One axle is to serve three places in a toy tracked vehicle: the driven wheels, the idlers and the wing. Distances are from the vehicle's middle plane.

- Every keyed neighbour has a cross hole 4.84 mm across with 1.88 mm arms, narrowed to 4.72 mm on two arms.
- Drive: a gear socket with its floor at 9.5 mm, plain 4.9 mm bearings in two beams between 20.1 and 35.9 mm, counterbored 0.8 mm deep at each face, and a sprocket between 40.1 and 55.9 mm. The track's outer edge is at 67 mm. Peak torque is 83 N mm.
- Idler: the same outer bearings and sprocket, and a keyed half bush between 8.05 and 11.95 mm at the inner end; up to 9 N across the axle at 48 mm.
- Wing: the blind holes in its two tips have their floors 55.8 mm apart.
- Children push it in and pull it out by hand.
- 300,000 a year.

The wing fixes the length: 55.6 mm fits between the two floors with 0.2 mm to spare. In the drive socket the same axle ends near 65 mm, inside the track's edge. On the idler it reaches from 8.4 mm, in the half bush, to 64 mm, so one piece does serve all three places.

The section is a cross, 4.8 mm over rounded tips with 1.8 mm arms. It keys in the cross holes and turns on its tips in the round ones. Peak torque gives about 83 × 1.8 / 15 = 10 MPa in shear. On the idler, 9 N acts 13 mm outside the last bearing's bore: 117 / 7.0 = 17 MPa in bending.

Injection-moulded acetal carries both and runs dry in plastic bearings. The ends are coned over 0.6 mm, so that a child finds the hole.

CAD program (CadQuery, mm):

```python
"""Axle 7, along z about its own middle; only in the wing is that the vehicle's middle plane."""

import cadquery as cq

M = 8  # module: hole pitch of the usual pin-and-beam system
PLAY = 0.1  # each end of the axle stands twice this far inside its module
AXLE_D = 4.8  # the system's cross axle
AXLE_ARM = 1.8


def cross(diameter, arm, length):
    """A bar of cross section, with square ends to its arms."""
    return (
        cq.Workplane("XY")
        .box(diameter + 1, arm, length)
        .union(cq.Workplane("XY").box(arm, diameter + 1, length))
    )


def axle_length(modules):
    return modules * M - 4 * PLAY


length = axle_length(7)

result = (
    cq.Workplane("XY")
    .cylinder(length, AXLE_D / 2)
    .faces("|Z")
    .edges()
    .chamfer(0.6)
    .intersect(cross(AXLE_D, AXLE_ARM, length))
)
```
